- Purpose: the upper body of a toy quadcopter, styled as a jet with wings, over its circuit board.
- Datum: craft centre, z = 0 at guard level, x aft, mm.
- Screws, 1.7 mm, come up at (±61, 0) and (0, ±21). Seats for this part: z 1.9 at the ends, -2.8 at the sides.
- Four arms on the 45° diagonals, 4.2 wide, z -3.5 to 0.9, pass out under it.
- Rotors: radius 35 about (±50.2, ±50.2); tips down to z 5.2.
- Guard rings, 1.6 thick at z 0 and 42.2 in radius about the same axes: the rear two run under the wing tips, the front two pass ahead of them; their top is at z 0.8.
- A contrasting cockpit sits flush on top, x -59 to 39, up to 16.4 wide, with 1.8 pegs at x -26 and 16, shoulders at z 10.4 and 13. A lug under its rear tip, 1.6 wide and 1 thick, reaches down to z 13 and has to pass through the seat.
- Nose piece below z 6 ahead of x -57; tail piece below z 8 behind x 36.
- Wing intakes have tongues 4 wide at y ±41, up to z 2.6.
- Crashes from 1.5 m. Yearly need: 100,000.

The piece is large, visible and light, so it is a thin ABS shell, injection moulded. Walls are 1 mm. The flat wings get 1.1 mm because the melt has to cross them from a gate at a wing tip.

- **Wings:** their edges are scooped out round the rotors. The tip fins sink to 2.6 mm at the rear, where they come near the blade tips.
- **Arms:** the skirt comes down astride each one. Its arch is 6.4 mm wide and tops out at z 1.9, so it clears the arm's top and sides by about 1 mm, but its upper corners by just under 0.2 mm.
- **Screws:** four bosses with 1.4 mm holes let the 1.7 mm screws cut their own thread.
- **Cockpit seat:** flanks at 45° centre the insert. Two cross webs with 2 mm holes take its pegs.
- **Intakes:** notches in the wings' front walls leave 0.1 mm round the tongues.

Inside corners along the wings have a 0.5 mm radius. Panel lines are 0.25 mm deep, which leaves 0.75 mm of wall.

The model, in FreeCAD:

```python
"""Canopy."""

import math
import FreeCAD as App
import Part
from FreeCAD import Vector

ARM = 71                                    # centre to rotor axis
CORNERS = {"front right": 135, "front left": 225, "rear left": 315, "rear right": 45}
DRAFT, SHUT_OFF = 0.7, 4                    # on walls, and where steel of the mould shuts on steel
PLAY = 0.2                                  # between mouldings: twice their tolerance
DECK = 0.9
WALL, WING_WALL = 1, 1.1                    # the melt crosses the flat wings first
FIN_WALL, CORNER_R = 1.05, WALL / 2         # the tip fins' wall, and the radius in the corners between walls
FUSELAGE = [(-73, 1.6, 7), (-67, 3.4, 9.1), (-60, 4.9, 11.2), (-45, 7.1, 14.5), (-30, 9.3, 17.3), (-15, 10.9, 19.2), (0, 11.6, 19.9),
            (20, 11.1, 19.2), (39, 9.3, 17.4), (55, 7.6, 14.4), (67, 5.6, 11.4), (75, 3.2, 8.9)]          # x, half width, height
FIN = [(-4, 49.9, 6.5, 9.3), (0, 49.7, 6.4, 8.7), (5, 49, 5.4, 7.3), (10, 48.2, 3.9, 5.2), (14.3, 47.8, 1.6, 2.6)]   # x, y, half width, height
WING = [(0, 8.6, 0.01, 1.6), (11, 8.2, 0.01, 1.8), (20, 7.1, 0.05, 2.5), (28, 6.4, 0.1, 3), (36, 6.3, 0.16, 3), (44, 6.6, 0.27, 3), (52, 7.4, 0.36, 3)]   # y, height, fall, camber
WING_X, WING_SPAN, WING_DRAFT = (-47, 41), 49, 1.1
LEADING, TRAILING = (-51.5, 56.3, 50.8), (51.2, 49, 43.7)     # scallops round the rotors: x, y, radius
NOSE_SEAT, TAIL_SEAT, TAIL_START = 6, 8, 36
TAIL_LEAN = 0.25                            # the step for the tail leans back as the tail's front edge does
RIM = [(-90, NOSE_SEAT), (-57, NOSE_SEAT), (-52, 2.3), (-52, DECK), (21, DECK), (TAIL_START, 4.8), (TAIL_START + TAIL_LEAN, TAIL_SEAT), (90, TAIL_SEAT)]
COCKPIT = [(-59, 0.5), (-52, 2.6), (-44, 4.2), (-32, 5.9), (-19, 7.3), (-5, 8.2), (-1.5, 6.6), (13, 6.6), (20.5, 4), (31, 3), (39, 1.2)]
PANEL_LINE = [(18.6, 9.8), (23.4, 7.5), (39.4, 5.3), (43, 3), (58.7, 1.8), (65, 4.6)]
FLANK_LINES = [[(43.2, 4), (57, 3.5)], [(42.2, 5.8), (55.6, 5.3)]]
SADDLE_W, SADDLE_TOP, SADDLE_FOOT, SADDLE_R = 12, 2.2, -6.7, 2.5     # the skirt comes down astride each arm
ARCH_R, ARCH_Z = 3.2, -1.3
DIMPLE_AT, DIMPLE_PITCH, DIMPLE_SLANT, DIMPLE_R, DIMPLE_DEEP = (22.6, 9.7), (1.8, 1.25), 1.1, 0.7, 0.2     # x and z
GROOVE_W = 0.4
GROOVE_DEEP = 0.25
PEGS, PEG_D = [(-26, 10.4), (16, 13)], 1.8  # x and top of the webs that carry the cockpit
WEB_H, WEB_BOSS_D = 2.2, 4.2
GATE_LUG_W = 1.6
GATE_LUG_FOOT = 13
GATE_SLOT_L = 4
TONGUE_Y, TONGUE_W, TONGUE_TOP = 41, 4, 2.6     # the intake's tongue in the wing's wall
PILOT = 1.35
BOSS_D = 3.6
END_SCREW = 61
WING_SCREW = 21
CUP_FLOOR = DECK + 1
TRAY_FLOOR = -2.8
WELL_ROOF = 20                              # from the centre: the arches and skirts are drawn from here outward
SIDES = (1, -1)


def prism(outline, z0, z1):
    points = [Vector(x, y, z0) for x, y in outline]
    return Part.Face(Part.makePolygon(points + points[:1])).extrude(Vector(0, 0, z1 - z0))


def slab(profile, half):
    """A side view (x, z), drawn out to both sides."""
    points = [Vector(x, -half, z) for x, z in profile]
    return Part.Face(Part.makePolygon(points + points[:1])).extrude(Vector(0, 2 * half, 0))


def block(x0, x1, y0, y1, z0, z1):
    return Part.makeBox(abs(x1 - x0), abs(y1 - y0), abs(z1 - z0), Vector(min(x0, x1), min(y0, y1), min(z0, z1)))


def post(x, y, d, z0, z1, draft=DRAFT):
    """A round boss or hole of diameter d at z0 that narrows toward z1."""
    high, foot, along = abs(z1 - z0), Vector(x, y, z0), Vector(0, 0, z1 - z0)
    if not draft:
        return Part.makeCylinder(d / 2, high, foot, along)
    return Part.makeCone(d / 2, d / 2 - high * math.tan(math.radians(draft)), high, foot, along)


def oval_loft(rows):
    """A smooth body through upright ellipses (x, y, half width, height)."""
    wires = []
    for x, y, half, high in rows:
        oval = Part.Ellipse(Vector(x, y, -high), Vector(x, y + half, 0), Vector(x, y, 0))
        wires.append(Part.Wire([oval.toShape()]))
    return Part.makeLoft(wires, True, False, False, 8)


def fuselage(inset=0):
    rows = [(x, 0, half - inset, high - inset) for x, half, high in FUSELAGE]
    rows[0], rows[-1] = (rows[0][0] + inset, *rows[0][1:]), (rows[-1][0] - inset, *rows[-1][1:])
    return oval_loft(rows)


def scallop(which, side, inset=0):
    """The room round a rotor that the wing's edge follows; it widens upward by the draft."""
    x, y, r = which
    flare = 11 * math.tan(math.radians(WING_DRAFT))
    foot = Vector(x, side * y, DECK - 11)
    cone = Part.makeCone(r + inset - flare, r + inset + flare, 22, foot)
    if x < 0:                                   # the seam stays clear of the wing
        cone.rotate(foot, Vector(0, 0, 1), 180)
    return cone


def long_edges(body):
    """The edges above the deck that run along a wing's root or its side walls."""
    return [e for e in body.Edges if e.Length > WING_SPAN / 2 and e.CenterOfMass.z > DECK and abs(e.CenterOfMass.y) > WALL]


def fin(side, inset):
    """A wing's tip fin, solid. The room inside it is rounded behind its front wall."""
    wall = inset * FIN_WALL / WALL
    rows = [(x, side * y, half - wall, high - wall) for x, y, half, high in FIN]
    rows[-1] = (rows[-1][0] - inset, *rows[-1][1:])
    body = oval_loft(rows)
    if inset == WALL:
        body = body.cut(scallop(LEADING, side, wall))
        front = [f for f in body.Faces if isinstance(f.Surface, Part.Cone)][0]
        body = body.makeFillet(CORNER_R, front.Edges)
    return body


def wings(inset=0):
    """Both wings with their tip fins, solid, down past the feet of the skirts.
    The room inside them is rounded where the top meets the side walls."""
    reach = 50
    wires = []
    for y, high, fall, camber in [(-y, *rest) for y, *rest in WING[:0:-1]] + WING:
        z = high - inset * WING_WALL / WALL
        front, back = Vector(-reach, y, z + fall * reach - camber), Vector(reach, y, z - fall * reach - camber)
        top = Part.Arc(front, Vector(0, y, z), back).toShape()
        below = Part.makePolygon([back, Vector(reach, y, -20), Vector(-reach, y, -20), front])
        wires.append(Part.Wire([top] + below.Edges))
    body = Part.makeLoft(wires, True, False, False, 8)
    body = body.common(block(WING_X[0] + inset, WING_X[1] - inset, -WING_SPAN, WING_SPAN, -9.5 - inset / 2, 30))
    body = body.cut([scallop(TRAILING, side, inset) for side in SIDES])
    leading = [scallop(LEADING, side, inset) for side in SIDES]
    fins = [fin(side, inset) for side in SIDES]
    if inset == WALL:
        body = body.cut(leading)
        body = body.makeFillet(CORNER_R, long_edges(body)).fuse(fins)
    else:
        body = body.fuse(fins).cut(leading)
    return max(body.Solids, key=lambda solid: solid.Volume)


def canopy_body(inset=0):
    body = fuselage(inset).fuse(wings(inset))
    if not inset:                               # the wings' roots blend into the fuselage
        body = body.makeFillet(CORNER_R, [e for e in long_edges(body) if abs(e.CenterOfMass.y) < 15])
    return body


def under_rim():
    return slab(RIM + [(RIM[-1][0], -30), (RIM[0][0], -30)], 80)


def cockpit_seat(lift=0):
    """The room that the cockpit fills: its flanks pass through the cockpit's edge at 45 degrees, as the seat of a keystone."""
    wires = []
    for k, (x, y) in enumerate(COCKPIT):
        half, high = fuselage_at(x)
        keel = high * math.sqrt(1 - (y / half) ** 2) - y + lift
        at = x + lift * ((k == 0) - (k == len(COCKPIT) - 1))
        points = [Vector(at, *p) for p in [(0, keel), (13, keel + 13), (13, 45), (-13, 45), (-13, keel + 13)]]
        wires.append(Part.makePolygon(points + points[:1]))
    return Part.makeLoft(wires, True, True)


def strip(line, side, width):
    """An upright strip along a line in plan."""
    return prism([(x, side * (y - width / 2)) for x, y in line] + [(x + width / 2, side * (y + width / 2)) for x, y in line[::-1]], TAIL_SEAT + 0.2, 25)


def dimples():
    """Three slanting rows of three on each flank."""
    body = fuselage()
    skin = max(body.Faces, key=lambda face: face.Area)
    balls = []
    for row, k, side in [(row, k, side) for row in range(3) for k in range(3) for side in SIDES]:
        x, z = DIMPLE_AT[0] + k * DIMPLE_PITCH[0] + row * DIMPLE_SLANT, DIMPLE_AT[1] + row * DIMPLE_PITCH[1]
        inside = Part.makeLine(Vector(x, 0, z), Vector(x, side * 30, z)).common(body)
        point = max(inside.Vertexes, key=lambda v: side * v.Y).Point
        normal = skin.normalAt(*skin.Surface.parameter(point))
        balls.append(Part.makeSphere(DIMPLE_R, point + normal * (DIMPLE_R - DIMPLE_DEEP)))
    return balls


def tongue_notch(side, play=0.1):
    return block(-8, -1.2, side * (TONGUE_Y - TONGUE_W / 2 - play), side * (TONGUE_Y + TONGUE_W / 2 + play), 0, TONGUE_TOP + play)


def gate_slot():
    end, half = COCKPIT[-1][0], GATE_LUG_W / 2 + PLAY
    return block(end - GATE_SLOT_L, end, -half, half, GATE_LUG_FOOT, 25)


def arch(reach):
    """The opening round the arm on +x, from WELL_ROOF out to reach; it widens downward."""
    flank = ARCH_R + (ARCH_Z - SADDLE_FOOT) * math.tan(math.radians(SHUT_OFF))
    right, left = Vector(WELL_ROOF, ARCH_R, ARCH_Z), Vector(WELL_ROOF, -ARCH_R, ARCH_Z)
    top = Part.Arc(right, Vector(WELL_ROOF, 0, ARCH_Z + ARCH_R), left).toShape()
    below = Part.makePolygon([left, Vector(WELL_ROOF, -flank, SADDLE_FOOT), Vector(WELL_ROOF, flank, SADDLE_FOOT), right])
    return Part.Face(Part.Wire([top] + below.Edges)).extrude(Vector(reach - WELL_ROOF, 0, 0))


def saddle(reach):
    """The outline of the skirt astride the arm on +x, drawn out to reach."""
    foot = SADDLE_W / 2 - (SADDLE_TOP - SADDLE_FOOT) * math.tan(math.radians(SHUT_OFF))
    points = [Vector(WELL_ROOF, *p) for p in [(-foot, SADDLE_FOOT), (foot, SADDLE_FOOT), (SADDLE_W / 2, SADDLE_TOP), (-SADDLE_W / 2, SADDLE_TOP)]]
    body = Part.Face(Part.makePolygon(points + points[:1])).extrude(Vector(reach - WELL_ROOF, 0, 0))
    return body.makeFillet(SADDLE_R, [e for e in body.Edges if e.BoundBox.XLength > 1 and e.CenterOfMass.z < SADDLE_FOOT + 0.01])


def at_arms(shape):
    """A shape on +x, turned to each of the arms."""
    return [shape.rotated(Vector(0, 0, 0), Vector(0, 0, 1), angle) for angle in CORNERS.values()]


def canopy_bosses():
    # x, y, foot and the end of the hole of each screw boss
    return [(-END_SCREW, 0, CUP_FLOOR, 9.7), (END_SCREW, 0, CUP_FLOOR, 11.8), (0, WING_SCREW, TRAY_FLOOR, 5.9), (0, -WING_SCREW, TRAY_FLOOR, 5.9)]


def make_canopy():
    groove_floor = fuselage(GROOVE_DEEP)
    lines = [strip(line, side, GROOVE_W).cut(groove_floor) for line in (PANEL_LINE, *FLANK_LINES) for side in SIDES]

    webs = []
    for x, top in PEGS:
        web = slab([(x - 0.6, top - WEB_H), (x + 0.6, top - WEB_H), (x + 0.8, top + 10), (x - 0.8, top + 10)], 15)
        web = web.cut(cockpit_seat(-0.2).common(block(x - 1, x + 1, -15, 15, top, 25)))
        boss = post(x, 0, WEB_BOSS_D, top - WEB_H, top, 0)
        boss.rotate(Vector(x, 0, 0), Vector(0, 0, 1), 90)       # its seam lies within the web
        web = web.fuse(boss).removeSplitter()
        web = web.cut(post(x, 0, PEG_D + PLAY, top - WEB_H, top, 0))
        webs.append(web.common(fuselage(WALL / 2)))

    mid_wall = canopy_body(WALL / 2)
    bosses = [post(x, y, BOSS_D + 0.2, end + 4, foot).common(mid_wall) for x, y, foot, end in canopy_bosses()]

    # the skirts are the wings' side walls, left standing below the rim astride each arm
    body = canopy_body().cut(under_rim().cut(at_arms(saddle(ARM / 2))))
    body = body.cut(canopy_body(WALL))
    body = body.cut(cockpit_seat().fuse(gate_slot()).removeSplitter())
    body = body.cut([tongue_notch(side) for side in SIDES])
    body = body.cut(lines)
    body = body.cut(dimples())
    body = body.fuse(webs + bosses)
    body = body.cut(at_arms(arch(ARM / 2)))
    return body.cut([post(x, y, PILOT + 0.05, foot, end, 0.5) for x, y, foot, end in canopy_bosses()])


def fuselage_at(x):
    """Half width and height of the fuselage at x."""
    for (x0, w0, h0), (x1, w1, h1) in zip(FUSELAGE, FUSELAGE[1:]):
        if x <= x1:
            t = (x - x0) / (x1 - x0)
            return w0 + t * (w1 - w0), h0 + t * (h1 - h0)


result = make_canopy()
Part.show(result)
```
